A massage head presses on a client's back, and its electrode must yield if the arm pushes too hard. The electrode's plunger, 39.75 mm in diameter, moves 5 mm up into the head. The spring between them is the part wanted here.

It lies between a flat seat above, with a 41 mm hole, and a pocket in the plunger's flange below, 41 mm inside, 65 mm outside and 6 mm deep. The space between seat and pocket floor is 11 mm high at rest and 6 mm at the stop. The head points down, and the electrode with its plunger weighs about 1 kg. Pressed on the back, the electrode should start to move at about 40 N and reach the stop at about 150 N. It works dry at body warmth, many times an hour; 300 a year.

The force on the back has to rise from 40 to 150 N over only 5 mm, evenly round a large plunger. A foam ring does that in one piece, makes no noise and damps the contact. It is die cut from sheet.

The ring is 64 mm outside and 41 mm inside, so it fits the pocket's core and has 0.5 mm outside to bulge into. Its area is about 1,900 mm².

It is 12 mm thick: squeezed 1 mm at rest, which keeps the electrode from rattling, and 6 mm at the stop, half its thickness. The weight of electrode and plunger gives about 10 N of the force on the back, and the foam the rest: 30 N at rest and 140 N at the stop. The foam grade must therefore give about 30 / 1,900 = 0.016 MPa at 8% and 140 / 1,900 = 0.074 MPa at 50%. The grade's force curve, and how far it sets with use, are to be tested.

The part in CadQuery (millimetres):

```python
"""Buffer."""

import cadquery as cq

SEAT_HOLE = 41
BUFFER_D = 64
BUFFER_T = 12

result = (
    cq.Workplane("XY")
    .circle(BUFFER_D / 2)
    .circle(SEAT_HOLE / 2)
    .extrude(BUFFER_T)
)
```
